Our driverless truck has three safety scanners whose heads hang through the floor plate. I need something that keeps thresholds and debris off a head from below.

The plate's underside is 80 mm above the ground. A head is 84 in diameter, comes through a hole of 90 and ends 42 below the plate. It scans all round, 25 below the plate. One sector of up to 45 degrees may be blocked, on the side that faces the drive wheel. Keep at least 25 clear above the ground. The floor plate is 25 thick structural steel. The truck works indoors on smooth floors. We need 120 a year.

The head ends 38 above the ground and I must stay above 25, so there are 13 mm for the guard and its gaps. A disc of 5 mm sheet, with its underside at 30, leaves 3 under the head. At 100 across it covers the head by 8 all round.

Only one sector may be blocked, so the disc hangs on a single leg, 40 wide. Its inner face stands 56 from the scanner's axis, clear of both head and hole, and hides 2 × atan(20/56) = 39 degrees. The leg rises 50 to the floor plate and is welded there.

That one leg is the weak spot. Its section of 40 × 5 yields at 235 × 40 × 5² / 6 = 39 N m, which 360 N under the disc's far edge, 108 from the leg, already brings. By then the 3 mm under the head are all but used up. So the guard keeps off loose debris, but a fixed threshold higher than 30 folds it against the head, and no sheet that fits in the 13 mm would stop the truck. The thickest, 10 with its underside at 25 and the same 3 under the head, yields at 235 × 40 × 10² / 6 = 157 N m, or 1.4 kN under the far edge, and the truck weighs 27 kN.

The need to keep thresholds off the head is therefore not met above 30, and no guard on one leg in that height meets it. Before it is made, make sure that no threshold on the truck's routes is higher than 25. If one is, the lead engineer has to choose: either it is taken down to 25, or the truck keeps off that route.

Disc and leg are one laser-cut blank of S235 with one bend, of inside radius 5. That needs no tool, and no joint down where things strike. The edges are tumbled and the piece is painted with the chassis.

The model, in CadQuery:

```python
"""Scanner guard. A skid under a scanner's head. Its one leg stands at +Y, on the side that faces the drive wheel.
The scanner's axis is Z, and z = 0 is the disc's underside, 30 above the ground."""

import cadquery as cq

FLOOR_Z = 80
SKID_Z, SKID_D, SKID_T, SKID_LEG = 30, 100, 5, (40, 56)  # the leg's width, and how far it stands from the scanner's axis

width, reach = SKID_LEG
top = FLOOR_Z - SKID_Z

# The leg is a folded sheet, with an inside radius of SKID_T
leg = (
    cq.Workplane("YZ")
    .moveTo(0, 0)
    .lineTo(reach - SKID_T, 0)
    .tangentArcPoint((reach + SKID_T, 2 * SKID_T), relative=False)
    .lineTo(reach + SKID_T, top)
    .lineTo(reach, top)
    .lineTo(reach, 2 * SKID_T)
    .tangentArcPoint((reach - SKID_T, SKID_T), relative=False)
    .lineTo(0, SKID_T)
    .close()
    .extrude(width / 2, both=True)
)

guard = cq.Workplane("XY").circle(SKID_D / 2).extrude(SKID_T).union(leg)

result = guard
```
